- Parks a 40 g vacuum wand on a cleanroom bench, button up, so that its front end touches nothing.
- Datum: the point where the wand's long axis crosses its button axis. Parked, it is 20.3 mm above the bench, and the wand tilts 7.5° nose up. The wand's tail rests on the bench by itself.
- Wand at the datum: 10 mm wide, flat underside 5 mm below its axis. Under it, a round boss of 8 mm reaches 8.9 mm below the axis.
- The nose, 13.5 mm wide and 13 mm high, begins 11.5 mm ahead of the datum. A grip of 15.5 mm begins 39 mm behind it.
- The button, 10 mm across, tops out 12.7 mm above the axis and must not be pressed.
- Bench: two M3 holes 18 mm apart, for countersunk screws.
- Footprint 30 x 40 mm at most.
- Static-dissipative; wiped with dilute isopropanol.
- 3,000 a year.

The wand needs one support near its button, since its tail already lies on the bench. I make a block of 24.5 x 35 mm with a slot between two cheeks, 10.2 mm wide at its floor and opening 1° a side. The slot's far wall is cut down to a saddle, sloped at 7.5° to meet the flat underside ahead of the round boss. The wand's nose is wider than the slot, so it stands just ahead of the block and stops the wand sliding back.

The block is moulded in dissipative polycarbonate. Cheeks about 7 mm thick would sink if solid, so they are cored from below to 2 mm walls, with draft that opens toward the foot. The slot's floor is 6 mm up, clear of the boss, and carries two countersunk holes on bosses of their own. The near end slopes down to 16 mm where nothing needs guiding, and the top edges are rounded for wiping.

The model, in FreeCAD:

```python
"""Holder.

The origin is on the bench, at the middle of the near end; y runs toward the wand's nose and z up.
The brief's datum, on the wand's axis, is at y = 24.5 (-HOLDER_Y) and z = 20.3 (VALVE_Z).
"""

import math

import FreeCAD as App
import Part
from FreeCAD import Vector

DRAFT, CORE_DRAFT = 1, 0.5
EDGE = 0.8
BARREL = 10
GRIP_D = 15.5
GRIP_BACK = -99.5
GRIP_R = 3
HOLDER_W, HOLDER_L, HOLDER_H, HOLDER_LOW, SLOPE_L = 24.5, 35, 30.5, 16, 18.5
HOLDER_ARCH_R, HOLDER_CORNER_R, HOLDER_EDGE_R = 4.5, 2.5, 1.5
SLOT_W, SLOT_FLOOR = BARREL + 0.2, 6
HOLDER_WALL, SADDLE_T = 2, 2.6
FIXING_D, FIXING_SINK_D, FIXING_BOSS_D, FIXING_Y, FIXING_PITCH = 3.4, 6.8, 7.6, 8, 18  # for ISO 10642 M3 screws
TILT = 7.5
HOLDER_Y = -24.5
VALVE_Z = GRIP_R - (GRIP_BACK + GRIP_R) * math.sin(math.radians(TILT)) + (GRIP_D / 2 - GRIP_R) * math.cos(math.radians(TILT))


def lean(length, angle=DRAFT):
    return length * math.tan(math.radians(angle))


def tapered_block(width, length, height, y=0, z=0, angle=DRAFT):
    """A block centred on (0, y), standing on z, whose walls lean in by angle."""
    def outline(inset, level):
        dx, dy = width / 2 - inset, length / 2 - inset
        corners = [(-dx, -dy), (dx, -dy), (dx, dy), (-dx, dy), (-dx, -dy)]
        return Part.makePolygon([Vector(px, y + py, level) for px, py in corners])

    return Part.makeLoft([outline(0, z), outline(lean(height, angle), z + height)], True, True)


def space_above(y, z, tilt, drop):
    """All that lies above a plane through (0, y, z), tilted about X and lowered by drop."""
    box = Part.makeBox(100, 100, 100, Vector(-50, -50, -drop))
    return box.rotated(Vector(0, 0, 0), Vector(1, 0, 0), tilt).translated(Vector(0, y, z))


def along_y(edge):
    return abs(edge.tangentAt(edge.FirstParameter).y) > 0.9999


rise = HOLDER_H - HOLDER_LOW
slope_tilt = math.degrees(math.atan2(rise, SLOPE_L))

# An arched block whose near end slopes down
holder = tapered_block(HOLDER_W, HOLDER_L, HOLDER_H, y=HOLDER_L / 2)
holder = holder.makeFillet(HOLDER_ARCH_R, [e for e in holder.Edges if along_y(e) and e.CenterOfMass.z > 1])
holder = holder.cut(space_above(0, HOLDER_LOW, slope_tilt, 0))
near = min(holder.Faces, key=lambda f: f.CenterOfMass.y)
holder = holder.makeFillet(HOLDER_CORNER_R, [e for e in near.Edges if e.BoundBox.ZLength > 1])
slope_edges = [
    e for e in holder.Edges
    if all(abs(v.Z - HOLDER_LOW - v.Y * rise / SLOPE_L) < 1e-3 for v in e.Vertexes)
]
holder = holder.makeFillet(HOLDER_EDGE_R, slope_edges)
far = max(holder.Faces, key=lambda f: f.CenterOfMass.y)
holder = holder.makeFillet(HOLDER_EDGE_R, [e for e in far.Edges if e.CenterOfMass.z > 1])

# The slot between the cheeks; its far wall is the saddle for the valve head
slot_top = SLOT_W / 2 + lean(HOLDER_H)
profile = Part.makePolygon([
    Vector(-SLOT_W / 2, 0, SLOT_FLOOR),
    Vector(SLOT_W / 2, 0, SLOT_FLOOR),
    Vector(slot_top, 0, SLOT_FLOOR + HOLDER_H),
    Vector(-slot_top, 0, SLOT_FLOOR + HOLDER_H),
    Vector(-SLOT_W / 2, 0, SLOT_FLOOR),
])
slot = Part.Face(profile).extrude(Vector(0, HOLDER_L, 0))
slot = slot.makeFillet(HOLDER_EDGE_R, [e for e in slot.Edges if along_y(e) and e.CenterOfMass.z < SLOT_FLOOR + 0.01])
saddle = tapered_block(HOLDER_W, 2 * SADDLE_T, HOLDER_H, y=HOLDER_L)
saddle = saddle.cut(space_above(-HOLDER_Y, VALVE_Z, TILT, BARREL / 2))
holder = holder.cut(slot.cut(saddle))
cheek_edges = [
    e for e in holder.Edges
    if along_y(e) and e.CenterOfMass.z > HOLDER_H - 0.01 and abs(e.CenterOfMass.x) < slot_top
]
holder = holder.makeFillet(EDGE, cheek_edges)

# Cored from below, round two screw bosses
hollow = tapered_block(HOLDER_W - 2 * HOLDER_WALL, HOLDER_L - 2 * HOLDER_WALL, HOLDER_H - HOLDER_WALL, y=HOLDER_L / 2)
hollow = hollow.makeFillet(HOLDER_ARCH_R - HOLDER_WALL, [e for e in hollow.Edges if along_y(e) and e.CenterOfMass.z > 1])
hollow = hollow.cut(space_above(0, HOLDER_LOW, slope_tilt, HOLDER_WALL))
hollow = hollow.makeFillet(EDGE, [e for e in hollow.Edges if not along_y(e) and e.CenterOfMass.z > 1])
hollow = hollow.cut(tapered_block(SLOT_W + 2 * HOLDER_WALL, 2 * HOLDER_L, HOLDER_H, z=SLOT_FLOOR - HOLDER_WALL, angle=-CORE_DRAFT))
down = Vector(0, 0, -1)
for y in (FIXING_Y, FIXING_Y + FIXING_PITCH):
    boss_r = FIXING_BOSS_D / 2
    hollow = hollow.cut(Part.makeCone(boss_r, boss_r - lean(SLOT_FLOOR), SLOT_FLOOR, Vector(0, y, SLOT_FLOOR - HOLDER_WALL), down))
holder = holder.cut(hollow)
for y in (FIXING_Y, FIXING_Y + FIXING_PITCH):
    top = Vector(0, y, SLOT_FLOOR)
    holder = holder.cut(Part.makeCylinder(FIXING_D / 2, 2 * SLOT_FLOOR, top, down))
    holder = holder.cut(Part.makeCone(FIXING_SINK_D / 2, 0, FIXING_SINK_D / 2, top, down))

result = holder
Part.show(result)
```
